This is the main layer of the hip belt on a wearable lifting aid. It passes a 30 kg load and the suit's own weight to the pelvis, and twice that load once in a proof test.

Measure from the middle of the back. Four 10 mm spacers pass through at 30.2 mm to each side and 26 mm above and below; a metal plate clamps the belt round them. A screw head 6.6 mm across sits at the middle. Two foam pads are edge-stitched to the inside. They start 52 mm out, 92 mm high, and shrink to 78 mm at 252 mm out and 70 mm at the front ends. The waist measures about 993 mm round at this layer, and the front ends must not meet before the closing strap is tight.

It has to bend round the hips and stand sweat. One per suit, 2,000 a year.

A woven fabric, 1.5 mm thick, bends round the hips and can be sewn through. One stroke of a steel-rule die cuts the outline and all five holes, so the bolt pattern stays true to the edges.

The band follows the pads but stays 5 mm inside their upper and lower edges, so the stitches along the cloth's edge still catch the foam. That makes it 82 mm high at the back, 68 at the sides and 60 at the front. It keeps its full height across the middle 104 mm, where the clamping plate sits.

Flat, it is about 970 mm long, which leaves a 24 mm gap at the front for tightening. The four holes are 10.5 mm for the 10 mm spacers, and the middle one is 9 mm, to clear the screw head. The front corners are rounded to 12 mm.

The part in build123d (millimetres):

```python
"""Belt band."""

import math
from functools import cache
from typing import NamedTuple
from build123d import *

KEY_HOLE = 9
BELT_SCREW, BELT_HOLE = (30.2, 26), 10.5
BELT_HEIGHTS, BELT_MARGIN = (92, 78, 70), 5  # at the back, the side and the front
BAND_THICK = 1.5
BELT_BACK, BELT_WING, BELT_FRONT, BELT_GAP = 60, 52, 73.4, 12


def cos(degrees):
    return math.cos(math.radians(degrees))


def neighbours(corners):
    """Each corner, with the unit directions of the edges that reach it and leave it."""
    for before, corner, after in zip([corners[-1], *corners], corners, [*corners[1:], corners[0]]):
        here = Vector(*corner[:2])
        yield corner, (here - Vector(*before[:2])).normalized(), (Vector(*after[:2]) - here).normalized()


def outline(corners, z=0):
    """The face inside an outline."""
    with BuildSketch() as sketch:
        Polygon(*[corner[:2] for corner in corners], align=None)
        for x, y, radius in corners:
            if radius:
                fillet(sketch.vertices().sort_by_distance((x, y, 0))[0], radius)
    return Pos(0, 0, z) * sketch.face()


def pairs(points):
    return [(side * x, y) for x, y in points for side in (-1, 1)]


class Fold(NamedTuple):
    """A bend of a blank: a point on its middle line, the direction across it, its angle (up is +) and inside radius."""
    x: float
    y: float
    heading: float
    angle: float
    radius: float


class Blank(NamedTuple):
    """A flat piece with its bends. place: where the flat lies in the piece; marks: named frames in the piece."""
    thickness: float
    corners: list
    holes: list = ()
    windows: list = ()
    folds: list = ()
    place: Location = Location()
    marks: dict = {}


def k_factor(radius, thickness):
    return 0.38 if radius <= thickness else 0.43 if radius <= 3 * thickness else 0.5


def allowance(fold, thickness):
    return math.radians(abs(fold.angle)) * (fold.radius + k_factor(fold.radius, thickness) * thickness)


def fold_start(fold, thickness):
    """The frame at which a bend begins, with x across it."""
    return Pos(fold.x, fold.y) * Rot(0, 0, fold.heading) * Pos(-allowance(fold, thickness) / 2, 0)


def fold_move(fold, thickness, share=1):
    """How the flat moves beyond that share of a bend."""
    axis = thickness + fold.radius if fold.angle > 0 else -fold.radius
    start = fold_start(fold, thickness)
    turn = Pos(0, 0, axis) * Rot(0, -fold.angle * share, 0) * Pos(-allowance(fold, thickness) * share, 0, -axis)
    return start * turn * start.inverse()


def flat_face(blank):
    with BuildSketch() as sketch:
        add(outline(blank.corners))
        for window in blank.windows:
            add(outline(window), mode=Mode.SUBTRACT)
        for x, y, d in blank.holes:
            with Locations((x, y)):
                Circle(d / 2, mode=Mode.SUBTRACT)
    return sketch.face()


def bend_zone(face, fold, thickness):
    """The solids in one bend, through cross sections of the blank."""
    start, width = fold_start(fold, thickness), allowance(fold, thickness)
    local, count = start.inverse() * face, max(6, round(abs(fold.angle) / 8))
    rows = []
    for k in range(count + 1):
        u = width * k / count
        cuts = local.intersect(Edge.make_line((u, -300), (u, 300))).edges()
        rows.append(sorted(sorted(end.Y for end in cut.vertices()) for cut in cuts))
    for spans in zip(*rows):
        sections = []
        for k, (v0, v1) in enumerate(spans):
            u = width * k / count
            section = Wire.make_polygon([(u, v0, 0), (u, v1, 0), (u, v1, thickness), (u, v0, thickness)])
            sections.append(fold_move(fold, thickness, k / count) * start * section)
        if all(math.dist(span, spans[0]) < 1e-6 for span in spans):
            height = thickness + fold.radius if fold.angle > 0 else -fold.radius
            axis = Axis((0, 0, height), (0, -fold.angle, 0)).located(start)
            yield Solid.revolve(Face(sections[0]), abs(fold.angle), axis)
        else:
            yield Solid.make_loft(sections)


def folded(blank):
    """The blank, bent from one end to the other."""
    face = flat_face(blank)
    thickness, place, rest, solids = blank.thickness, blank.place, face, []
    for fold in blank.folds:
        start = fold_start(fold, thickness)
        before = start * Pos(-1000, 0) * Face.make_rect(2000, 2000)
        after = start * Pos(1000 + allowance(fold, thickness), 0) * Face.make_rect(2000, 2000)
        solids += [place * Solid.extrude(flat, (0, 0, thickness)) for flat in rest.intersect(before).faces()]
        solids += [place * zone for zone in bend_zone(face, fold, thickness)]
        rest, place = Compound(rest.intersect(after).faces()), place * fold_move(fold, thickness)
    solids += [place * Solid.extrude(flat, (0, 0, thickness)) for flat in rest.faces()]
    return solids[0].fuse(*solids[1:], tol=1e-4) if blank.folds else solids[0]


class Run(NamedTuple):
    length: float


class Bend(NamedTuple):
    """Up (+) or down, at this radius of the underside, about a line that is skewed from square."""
    angle: float
    radius: float
    skew: float = 0


class Width(NamedTuple):
    """A corner of the outline: the width here, a turn to the left in the flat, a shift of the edges to the left."""
    width: float
    turn: float = 0
    shift: float = 0


class Mark(NamedTuple):
    name: str


class Punch(NamedTuple):
    d: float
    along: float = 0
    across: float = 0


def narrowed(steps, by):
    return [s._replace(width=s.width - by) if isinstance(s, Width) else s for s in steps]


def blended(corners, end_radius):
    """Rounds a strap's outline: its four ends to end_radius, the corners between into long curves."""
    out = []
    for k, ((x, y, is_end), come, go) in enumerate(neighbours(corners)):
        turn = come.get_angle(go)
        room = min(math.dist((x, y), corners[(k + step) % len(corners)][:2]) for step in (-1, 1))
        if is_end:
            out.append((x, y, end_radius))
        elif turn > 0.05:
            out.append((x, y, math.floor(0.45 * room / math.tan(math.radians(turn / 2)))))
    return out


def strap(thickness, steps, origin, end_radius=0.5):
    """The blank that follows these steps. The piece's origin is the mark of that name."""
    here, bent = Location(), Location()
    left, right, holes, folds, marks = [], [], [], [], {}
    for step in steps:
        if isinstance(step, Run):
            here *= Pos(step.length, 0)
        elif isinstance(step, Bend):
            inside = step.radius - thickness if step.angle > 0 else step.radius
            fold = Fold(0, 0, here.orientation.Z + step.skew, step.angle, inside)
            half = Pos(allowance(fold, thickness) / cos(step.skew) / 2, 0)
            middle = (here * half).position
            folds.append(fold._replace(x=middle.X, y=middle.Y))
            here, bent = here * half * half, bent * fold_move(folds[-1], thickness)
        elif isinstance(step, Width):
            here *= Rot(0, 0, step.turn / 2)
            for side, edge in ((1, left), (-1, right)):
                corner = (here * Pos(0, (step.shift + side * step.width / 2) / cos(step.turn / 2))).position
                edge.append((corner.X, corner.Y))
            here *= Rot(0, 0, step.turn / 2)
        elif isinstance(step, Punch):
            centre = (here * Pos(step.along, step.across)).position
            holes.append((centre.X, centre.Y, step.d))
        else:
            marks[step.name] = bent * here
    ends = (0, len(right) - 1)
    corners = [(*corner, k in ends) for edge in (right, left[::-1]) for k, corner in enumerate(edge)]
    place = marks[origin].inverse()
    return Blank(thickness, blended(corners, end_radius), holes, (), folds, place, {name: place * at for name, at in marks.items()})


BELT_SCREWS = [(x, y) for x, y in pairs([(BELT_SCREW[0], -BELT_SCREW[1]), BELT_SCREW])]
BELT_REAR = Bend(-55, 105)
BELT_ROUND = [Run(26), Bend(-35, 97), Run(5), Width(BELT_HEIGHTS[1]), Run(5), Bend(-90, 105), Mark("front")]
BELT_WING_STEPS = [Width(BELT_HEIGHTS[0]), Mark("wing"), Run(BELT_BACK - BELT_WING), BELT_REAR, *BELT_ROUND,
                   Run(BELT_FRONT - BELT_GAP), Width(BELT_HEIGHTS[2])]
BELT_PUNCHES = [Punch(KEY_HOLE), *[Punch(BELT_HOLE, x, y) for x, y in BELT_SCREWS]]


def round_the_waist(wing, thickness, end_radius):
    half = [Run(BELT_WING), *wing]
    return strap(thickness, [*half[::-1], Mark("back"), *BELT_PUNCHES, *half], "back", end_radius)


@cache
def belt_band_blank():
    return round_the_waist(narrowed(BELT_WING_STEPS, 2 * BELT_MARGIN), BAND_THICK, 12)


blank = belt_band_blank()

with BuildPart() as piece:
    add(folded(blank))

result = piece.part
```
